Two spring struts centre the steering of a cargo trike, and each pushes on a pin standing on a 15 mm thick steel crank. The pin sits in a reamed 14 mm hole and carries the strut's eye, 12 mm in bore, 20 outside and 11 wide, with its middle 23 mm above the crank's upper face; a second pin stands 24 mm away, axis to axis. The spring force reaches 1,650 N at full lock and the eye turns on the pin with every bend, outdoors. Yearly need: 400.

The eye sits well above the crank, so bending governs: 1,650 N × 23 mm = 38 N·m. In the 14 mm shank at the crank's face that is 38,000/269 = 141 MPa, within reach of plain S355, and the pin can be turned from bar.

The shank is 14.03 mm for a press fit and 14 mm long, so it ends inside the crank. Above it a 20 mm collar, 17.5 mm high, rests on the crank and lifts the eye to its height. The collar is no wider than the eye and leaves 4 mm to the neighbouring pin.

The peg is 11.95 mm, a running fit in the 12 mm eye. A groove 1.1 mm wide, 0.2 mm above the eye, takes a standard circlip, so a strut can be changed without pressing the pin out.

The model, in CadQuery:

```python
"""Crank pin."""

import cadquery as cq

LEAN_Z = 145
HEAD_L = 100
SHIM_T = 2
ARM_T = 15
YOKE_TOP = 65
HEAD_Z = LEAN_Z + YOKE_TOP + SHIM_T
CRANK_Z = HEAD_Z + HEAD_L + SHIM_T
CRANK_PIN_D = 14
POST_D = 20
STRUT_Z = 352
DAMPER_EYE = (12, 20, 11)
EYE_CLIP, PEG_D = (11.5, 1.1, 1), DAMPER_EYE[0] - 0.05  # DIN 471: groove, its width, the ring's
PEG_LOW, PEG_GROOVE = STRUT_Z - DAMPER_EYE[2] / 2, STRUT_Z + DAMPER_EYE[2] / 2 + 0.2


def eye_peg(d, foot):
    """The top of a post of diameter d that stands at the height foot: it carries a damper's eye, under a circlip."""
    low, groove, top = PEG_LOW - foot, PEG_GROOVE - foot, PEG_GROOVE + EYE_CLIP[1] - foot
    return [(d, low), (PEG_D, low), (PEG_D, groove), (EYE_CLIP[0], groove), (EYE_CLIP[0], top), (PEG_D, top), (PEG_D, top + 2), (PEG_D - 1, top + 2.5)]


CRANK_PIN = [(CRANK_PIN_D - 1, 1 - ARM_T), (CRANK_PIN_D + 0.03, 1.5 - ARM_T), (CRANK_PIN_D + 0.03, 0), (POST_D, 0), *eye_peg(POST_D, CRANK_Z + ARM_T)]


def half_section(outside):
    """Half the section of a turned piece, from its (diameter, length) points, in the XZ plane."""
    points = [(0, outside[0][1]), *[(d / 2, z) for d, z in outside], (0, outside[-1][1])]
    return cq.Workplane("XZ").polyline(points).close()


result = half_section(CRANK_PIN).revolve(360, (0, 0, 0), (0, 1, 0))
```
